- A scanning lidar stands in the open on top of a robot that patrols beside a blast furnace. This part shelters it from falling dust and from radiant heat above.
- The lidar is a cylinder 88 mm across and 60 mm high with a flat top. Datum: that top face.
- The upper 15 mm of its side is blind; below that the scan must stay free all round.
- The lidar's top has no threads, and its case must not be drilled.
- The lidar gives off 8 W.
- No load but its own weight and the knocks of driving.
- Needed: 50 a year.

With no threads to use, the cap is a cup bonded over the lidar's head. Its bore is 88.2 mm, which leaves 0.1 mm all round for adhesive. The skirt comes 13 mm down the side, 2 mm short of the scan window, and gives the bond a long cylindrical face.

The top is 4 mm thick and the outside 96 mm across, so the rim stands 4 mm out from the lidar and dust falls clear of the window's upper edge. A 2 mm chamfer breaks the top edge.

6061 aluminium keeps its shape under radiant heat, and it spreads the lidar's own 8 W. The cap is fully round, so a lathe makes it in two chuckings without tooling.

By itself the cap keeps off dust but not radiant heat: its roof lies on the lidar's top and passes on what it absorbs, and at 96 mm across it catches 19% more than the bare 88 mm top. So it needs a shield over it, which is asked of the robot's designer as a piece of its own: a bright aluminium disc, 96 mm across and 1 mm thick, on three silicone pads 10 mm across and 6 mm high, set in silicone adhesive, so that air passes between disc and cap. The pads stand evenly on a 60 mm circle on the cap's top, which is flat for them over 92 mm. The disc is laser-cut and the pads are punched, both from sheet; they add 7 mm of height and 21 g.

Clean, the disc throws back about nine tenths of the heat. Under dust it absorbs nearly all. For each degree that it is then warmer than the air and the cap, its top sheds about 0.09 W, and about 0.05 W goes down: 0.03 through the air, if that stands still, 0.01 through the pads and 0.01 by radiation. So 0.05 / 0.14 = 36% reaches the cap, which is 0.36 x 1.19 = 43% of what the bare top would take in.

The part in FreeCAD (millimetres):

```python
"""Lidar cap. Keeps dust off the lidar, and carries the shield against radiant heat, a piece of its own, on its flat top.
z = 0 is the skirt's lower rim; the lidar's top face lies at z = 13."""

import FreeCAD as App
import Part
from FreeCAD import Vector

LIDAR_D = 88
LIDAR_CAP_D = 96
LIDAR_CAP_H = 17
LIDAR_CAP_T = 4


def half_section(*steps):
    """Half the section of a round piece, as (diameter, z); a third number chamfers that corner."""
    spots, points = [Vector(d / 2, 0, z) for d, z, *_ in steps], []
    for k, (here, step) in enumerate(zip(spots, steps)):
        near = spots[k - 1], spots[(k + 1) % len(spots)]
        points += [here + (p - here).normalize() * step[2] for p in near] if len(step) > 2 else [here]
    return Part.Face(Part.makePolygon(points + points[:1]))


seat, under = LIDAR_D + 0.2, LIDAR_CAP_H - LIDAR_CAP_T
section = half_section((seat, 0, 0.5), (LIDAR_CAP_D, 0, 0.5), (LIDAR_CAP_D, LIDAR_CAP_H, 2), (0, LIDAR_CAP_H), (0, under), (seat, under))
cap = section.revolve(Vector(0, 0, 0), Vector(0, 0, 1), 360)

result = cap
Part.show(result)
```
